This part carries the vertical axis of a glue dispensing robot along a horizontal beam, 300 mm at up to 500 mm/s; 300 are needed a year. Measured from the centre of its riding plane (x along the travel, y up, z forward), four guide blocks 34.7 x 27 mm sit at x ±20, y ±26.5 with M3 threads 15 x 20 mm apart, the belt's clamp has M3 threads at x ±14, y 2, a fixed cover fills y ±38 from z 7 to 12, and the beam's walls stand at y ±44 to ±47.5, up to z 7. The vertical axis has a flat back at z 16, held by M5 screws at x ±34.5, y ±45.5 and located by 4 mm dowels at x 24, y ±45.5, and it holds a 5 kg tool 83.5 mm ahead of that back. The home sensor's flag lies on the part's right end, at x 45, held by two M3 screws at y -31.5 and -37.5, z 2.5, which go in 4 mm.

The part must pass through two 6 mm slots beside the cover, along its whole length. That is a constant section, so it is extruded in 6063-T6, sawn to 90 mm and milled on both seating sides.

The plate behind the cover is 6 mm thick. Counterbores 3 mm deep sink the M3 heads flush and leave 3 mm under them, and the cover stays 1 mm clear. A 3 mm neck on each side leaves 1.8 mm to the cover and 1.2 mm to the wall.

Outside, each neck carries an 8 mm wing, thick enough for M5 threads. The tool's moment is 49 N x 83.5 mm = 4.1 N m, or 45 N on each wing over 91 mm. With a 4.2 mm lever on a 90 x 3 mm neck that is about 1.4 MPa from the moment alone.

Milling takes 1.5 mm off the underside and stops at y 40. The step left there locates the upper guide blocks.

The model, in CadQuery:

```python
"""X carriage. x and y are the brief's; z counts from the back of the beam's web, so the riding plane lies at z 29.5."""

import cadquery as cq

THREAD_PITCH = {3: 0.5, 4: 0.7, 5: 0.8, 6: 1.0, 8: 1.25}  # ISO metric coarse
CLEARANCE = {3: 3.4, 4: 4.5, 5: 5.5, 6: 6.6, 8: 9}  # ISO 273 medium
DOWEL_D = 4
PRESS = 0.02
DOWEL_SEAT = DOWEL_D - PRESS
LEAD_IN = 0.4
DIE_R, FACE_STOCK = 0.5, 1.5  # corners of the extruded sections, and what is milled off their seating faces
MODULE_W = 95
WALL_IN = 44
WALL_TOP = 36.5
RAIL_Y = 26.5
RAIL_SEAT = 16.5
RAIL_12 = dict(w=12, h=8, pitch=25, length=390, holes=15, top=13, gap=3, block=(34.7, 27), pattern=(15, 20), deep=3.5)  # MGN12C
BLOCK_X = 20
PLATE_Z = RAIL_SEAT + RAIL_12["top"]  # underside of the carriages
CARRIAGE_L, PLATE_T, NECK, WING, WING_T, WING_SCREW_Y = 90, 6, (39.8, 42.8), 52, 8, 45.5
WING_TOP = WALL_TOP + 1 + WING_T
UNDER_HEAD = 3  # carriage plate left under a screw's head
BELT_Y = 0
CLAMP_MOUNT_X = 14
CLAMP_MOUNT_Y = 2
FLAG_HOLES = (-5, -11)
FLAG_Z = 32
Z_MOUNT_Y = 34.5
Z_DOWEL_Y = 24
BOTH = (-1, 1)


def corners(size, at=(0, 0)):
    """The four corners of a rectangle."""
    return [(at[0] + a * size[0] / 2, at[1] + b * size[1] / 2) for a in BOTH for b in BOTH]


def block(xs, ys, zs):
    """A box between two values on each axis."""
    return (
        cq.Workplane("XY")
        .box(xs[1] - xs[0], ys[1] - ys[0], zs[1] - zs[0])
        .translate((sum(xs) / 2, sum(ys) / 2, sum(zs) / 2))
    )


def mirrored(half):
    """A whole outline from its right half."""
    return [*half, *[(-a, b) for a, b in reversed(half)]]


def carriage_section():
    """X and Z: a plate behind the cover, and two wings that come out through the slots beside it."""
    under, top = WING_TOP - WING_T, WING_TOP + FACE_STOCK
    return mirrored([(NECK[1], PLATE_Z - FACE_STOCK), (NECK[1], under), (WING, under), (WING, top), (NECK[0], top), (NECK[0], PLATE_Z + PLATE_T)])


block_holes = [hole for y in (-RAIL_Y, RAIL_Y) for s in BOTH for hole in corners(RAIL_12["pattern"], (s * BLOCK_X, y))]
clamp_holes = [(s * CLAMP_MOUNT_X, BELT_Y + CLAMP_MOUNT_Y) for s in BOTH]
flag_screws = [(-RAIL_Y + y, FLAG_Z) for y in FLAG_HOLES]
carriage_shoulder = RAIL_Y + RAIL_12["block"][1] / 2  # where the milled underside ends: against the master rail's blocks

carriage = (
    cq.Workplane("YZ", origin=(-CARRIAGE_L / 2, 0, 0))
    .polyline(carriage_section())
    .close()
    .extrude(CARRIAGE_L)
    .edges("|X")
    .fillet(DIE_R)
)

# a milled underside and top
carriage = carriage.cut(
    block((-CARRIAGE_L, CARRIAGE_L), (-WALL_IN, carriage_shoulder), (PLATE_Z - FACE_STOCK, PLATE_Z))
).cut(
    block((-CARRIAGE_L, CARRIAGE_L), (-MODULE_W, MODULE_W), (WING_TOP, WING_TOP + FACE_STOCK))
)

# screw holes for its guide blocks and belt clamp
carriage = (
    carriage.copyWorkplane(cq.Workplane("XY", origin=(0, 0, PLATE_Z + PLATE_T)))
    .pushPoints(block_holes + clamp_holes)
    .cboreHole(CLEARANCE[3], 6, PLATE_T - UNDER_HEAD, depth=PLATE_T)
)

# threads for the flag: a blind thread, and its deeper core hole
pitch, engaged = THREAD_PITCH[3], 4
carriage = (
    carriage.copyWorkplane(cq.Workplane("YZ", origin=(CARRIAGE_L / 2, 0, 0)))
    .pushPoints(flag_screws)
    .cboreHole(3 - pitch, 3, engaged + 1.5 * pitch, depth=engaged + 3.5 * pitch)
)

# screw holes in the wings, and dowel bores with their lead-in
wing_plane = cq.Workplane("XY", origin=(0, 0, WING_TOP))
carriage = (
    carriage.copyWorkplane(wing_plane)
    .pushPoints(corners((2 * Z_MOUNT_Y, 2 * WING_SCREW_Y)))
    .hole(5, depth=WING_T)
    .copyWorkplane(wing_plane)
    .pushPoints([(Z_DOWEL_Y, s * WING_SCREW_Y) for s in BOTH])
    .cskHole(DOWEL_SEAT, DOWEL_SEAT + 2 * LEAD_IN, 90, depth=WING_T)
)

result = carriage
```
